Where a pipette's handle narrows to its swivelling head, a ring must hold the two half shells together and cover the joint. Heights from the pipette's lower end: the shells form a 19.4 mm spigot from 109 up to 115, where the handle is 23 mm across; inside, the chassis ends in a 17 mm wide face at 105.2, and a bush with an M14 thread screws up into it, its 16 mm shoulder stopping at 103.6. A 23 mm collar turns just below, with its top at 103.4, and pressing tips on can drive the bush upward with 480 N; 3,000 rings a year, wiped with ethanol.

The ring is a cup with a hole in its floor. The floor fills the 1.6 mm between the bush's shoulder and the chassis, so tightening the bush clamps the ring and no other fastening is needed. A 14.2 mm hole passes the thread and leaves a bearing band 0.9 mm wide against the 16 mm shoulder. At 480 N that is 480 / 43 mm² = 11 MPa, well within PC-ABS.

The bore widens from 19.6 to 19.8 mm for draft and passes over the spigot with about 0.15 mm a side, close enough to keep the half shells shut.

Outside, the ring grows from 21.8 mm at the foot to 23 mm, where it meets the handle. The lower edge is rounded by 0.9 mm and the upper by 0.3 mm. It is moulded on a plain core.

CAD program (FreeCAD, mm):

```python
"""Neck ring."""

import FreeCAD as App
import Part
from FreeCAD import Vector

RING_Z = 103.6
GRIP_Z = 115
RING_D = 21.8
JOURNAL_D = 16
SPIGOT_D = 19.4
FOOT_Z = 105.2
HANDLE = [
    (GRIP_Z, 11.5, -11.5, 11.5, 2, 2),
    (128, 12.3, -13.5, 13.5, 2.1, 2.1),
    (145, 13.5, -17.5, 18, 2.3, 2.4),
    (162, 14.9, -22, 23.5, 2.55, 2.8),
    (172, 15.7, -24, 25, 2.45, 3),
    (177, 16.1, -23.5, 25, 2.35, 3),
    (180, 16.3, -19.5, 25, 2.35, 3),
    (182, 16.5, -12.5, 25, 2.7, 3),
    (184.5, 16.7, -8.5, 25, 3.4, 3),
    (189, 17.1, -7.3, 25, 4.2, 3.2),
    (203, 18.2, -7.2, 25, 5.2, 4.5),
    (221, 19, -7.2, 25, 6, 4.5),
    (236, 18.3, -7, 25, 5.5, 4.5),
    (240.5, 17.7, -4.5, 25, 4.5, 4.5),
    (244.5, 16.6, 3, 25, 3.3, 4.5),
    (247.5, 13.5, 11, 24.7, 2.8, 3.5),
    (249.5, 8, 17, 23.5, 2.5, 2.5),
]


def turned(*profile):
    """The solid of revolution about z of a closed profile of (radius, z)."""
    points = [Vector(r, 0, z) for r, z in profile]
    face = Part.Face(Part.makePolygon(points + points[:1]))
    return face.revolve(Vector(0, 0, 0), Vector(0, 0, 1), 360)


def outer_edge(shape, z):
    """The longest edge of the shape at height z."""
    return max((e for e in shape.Edges if abs(e.CenterOfMass.z - z) < 1e-4), key=lambda e: e.Length)


bore, floor = SPIGOT_D / 2 + 0.15, JOURNAL_D / 2 - 0.9
ring = turned((floor, RING_Z), (RING_D / 2, RING_Z), (HANDLE[0][1], GRIP_Z), (bore + 0.06, GRIP_Z), (bore - 0.05, FOOT_Z), (floor, FOOT_Z))
ring = ring.makeFillet(0.9, [outer_edge(ring, RING_Z)])
ring = ring.makeFillet(0.3, [outer_edge(ring, GRIP_Z)])

result = ring
Part.show(result)
```
